- A robot's load deck has an opening under its control tower, with wiring below. Drinks spilled on the deck run under the tower's rear wall, which stands 0.8 mm clear of the deck. This part keeps them out of the opening.
- Opening: 500 mm wide, rear corners of 25 mm radius, in a flat ABS deck.
- Tower's rear wall: inner face 7.5 mm behind the opening's rear edge.
- The wall's sides run forward and meet the front cover at a joint 64.5 mm ahead of the opening's rear edge.
- Over the strip behind the opening, sheet metal comes down to 8 mm above the deck.
- Wiped with household cleaners. No load.
- 200 a year.

Water arrives along the back and round both corners, so the barrier is a U on the deck round the rear of the opening.

Its inner edge follows the opening: 500 mm between the legs, with 25 mm corners. The strip is 6 mm wide, which leaves 1.5 mm to the tower's rear wall. At 6 mm high it stays 2 mm under the sheet metal and stands well above a puddle that creeps in through a 0.8 mm gap.

The legs make the part 85 mm deep, so they end 79 mm ahead of the opening's rear edge and pass the joint in the tower's sides by 14.5 mm.

EPDM stands water and cleaners. It is cut in one piece from self-adhesive sheet, so the corners have no joints to leak.

CAD program (build123d, mm):

```python
"""Deck dam. Its back lies on y = 0, its legs point to +y."""

import math
from build123d import *

DECK_OPENING = (500, 202, 25)  # under the tower
DAM_W, DAM_H, DAM_L = 6, 6, 85  # round the back of that opening, against spills


def folded(corners, thick, radius=None):
    """The section of a bent strip, from the corners of its middle line."""
    radius = radius or thick
    points = [Vector(*corner) for corner in corners]
    ways = [(b - a).normalized() for a, b in zip(points, points[1:])]
    lefts = [Vector(-way.Y, way.X) for way in ways]
    mitres = [lefts[0], *((a + b) / (1 + a.dot(b)) for a, b in zip(lefts, lefts[1:])), lefts[-1]]
    with BuildSketch() as section:
        Polygon(*(p - m * thick / 2 for p, m in zip(points, mitres)), *[p + m * thick / 2 for p, m in zip(points, mitres)][::-1], align=None)
        for point, mitre, a, b in zip(points[1:], mitres[1:], ways, ways[1:]):
            inward = mitre * math.copysign(thick / 2, a.cross(b).Z)
            fillet(section.vertices().sort_by_distance(point + inward)[0], radius)
            fillet(section.vertices().sort_by_distance(point - inward)[0], radius + thick)
    return section.sketch


def horseshoe(width, depth, corner, thick):
    """The plan of a U-shaped wall: its back lies on y = 0, its legs point to +y."""
    x = (width - thick) / 2
    return folded([(-x, depth), (-x, thick / 2), (x, thick / 2), (x, depth)], thick, corner - thick)


with BuildPart() as dam:
    extrude(horseshoe(DECK_OPENING[0] + 2 * DAM_W, DAM_L, DECK_OPENING[2] + DAM_W, DAM_W), DAM_H, dir=(0, 0, 1))

result = dam.part
```
